A competition robot's mast, an upright aluminium 6061 box 80 mm wide, stands on a 5 mm plate of the same alloy and needs a slanting prop on each side against sideways jolts of 200 N, which act 1,095 mm above the plate. Measured from the plate's top and the mast's middle plane, each prop stands on the plate 160 mm out, passes a deck 155 mm up through an opening that reaches from 104 to 132 mm out, and ends on the mast's flat rear face, where the lowest 670 mm are free. Two are needed a year, and they must add little mass.

The foot and the deck's opening set the lean: 41.5 mm inward over 155 mm of height is 15 degrees. I use 6061 box section, 20 x 20 x 1.5, because it welds to both neighbours and its flat side lies against the mast's rear face.

At 540 mm long its inner corner ends about 11 mm from the middle plane, so the two props don't meet. About 76 mm of it overlaps the mast, which gives long welds. The joint's middle is some 485 mm up. There the jolt asks for 200 x 1,095 / 485 = 452 N, shared by the pair. Along one prop that is 226 / sin 15° = 870 N, or 8 MPa on 111 mm².

The saw does all the work: a 15 degree cut at the foot, so that it sits flat on the plate, and a square cut at the top.

The model, in FreeCAD:

```python
"""Brace, drawn upright: z runs along its axis.

The origin is where that axis meets the plate's top, 160 mm out from the mast's middle plane.
The mast lies toward -y, and in place the brace leans 15 degrees that way.
"""

import FreeCAD as App
import Part
from FreeCAD import Vector

BRACE = 20
BRACE_WALL = 1.5
BRACE_L = 540
BRACE_LEAN = 15


def box_section(w, h, wall, start, end):
    outer = Part.makeBox(w, h, end - start, Vector(-w / 2, -h / 2, start))
    inner = Part.makeBox(w - 2 * wall, h - 2 * wall, end - start, Vector(wall - w / 2, wall - h / 2, start))
    return outer.cut(inner)


brace = box_section(BRACE, BRACE, BRACE_WALL, -BRACE, BRACE_L)
below = Part.makeBox(4 * BRACE, 4 * BRACE, 2 * BRACE, Vector(-2 * BRACE, -2 * BRACE, -2 * BRACE))
below.rotate(Vector(0, 0, 0), Vector(1, 0, 0), -BRACE_LEAN)
brace = brace.cut(below)

result = brace
Part.show(result)
```
